What the finger takes hold of to draw back a lighter's flint lever.

- Fixed for good on the lever's upright steel stem, 1 x 0.91 mm with rounded edges. The stem reaches 2.9 above the grip's foot, which is the datum.
- Room under the shut lid: 5.2 above the foot with a new flint, in a bay 3.6 wide. The grip then leans 6° forward. As the flint wears, the lever swings it up to 30° further forward, about a pivot 10 below the foot and 3.1 in front of it.
- Pulled sideways or upwards with up to 10 N, often by a fingernail.
- Stands near the flame: perhaps 70 °C, with soot and petrol vapour.
- Visible when the lid is open, beside bright chromed parts.
- 2,000 a year.

A nail needs edges to catch on, in a space barely 5 mm high. I turn four round beads in a row, 2.1 in diameter with 1.7 necks, 4.2 long in all. That leaves 0.9 mm under the lid with a new flint, and 0.75 a side in the bay. As the flint wears, the rear edge of the grip's top swings up to 14.7 above the lever's pivot. The lid is 15.2 above it, so the least gap is 0.5 mm, which still clears.

C360 brass turns cleanly at this size, solders to the stem and takes the same chrome as its neighbours. Solder stands the 70 °C easily, where many glues would soften.

The foot has a blind hole of 1.1, 3 deep, so the stem goes in its full 2.9 and the top stays closed. The necks still have 0.3 of wall round it. The joint covers about 9 mm², so a 10 N upward pull is only 1.1 MPa in the solder.

CAD program (FreeCAD, mm):

```python
"""Grip."""

import FreeCAD as App
import Part
from FreeCAD import Vector

GRIP_D = 2.1
GRIP_NECK = 1.7
BEADS = 4
BEAD_PITCH = 1.05
STEM_SEAT = 1.1
GRIP_DRILL = 3

top = BEADS * BEAD_PITCH
profile = [Part.LineSegment(Vector(0, 0, 0), Vector(GRIP_NECK / 2, 0, 0)).toShape()]
for z in (i * BEAD_PITCH for i in range(BEADS)):
    profile.append(
        Part.Arc(
            Vector(GRIP_NECK / 2, 0, z),
            Vector(GRIP_D / 2, 0, z + BEAD_PITCH / 2),
            Vector(GRIP_NECK / 2, 0, z + BEAD_PITCH),
        ).toShape()
    )
profile.append(Part.LineSegment(Vector(GRIP_NECK / 2, 0, top), Vector(0, 0, top)).toShape())
profile.append(Part.LineSegment(Vector(0, 0, top), Vector(0, 0, 0)).toShape())
grip = Part.Face(Part.Wire(profile)).revolve(Vector(0, 0, 0), Vector(0, 0, 1), 360)

stem_seat = Part.makeCylinder(STEM_SEAT / 2, GRIP_DRILL)

result = grip.cut(stem_seat)
Part.show(result)
```
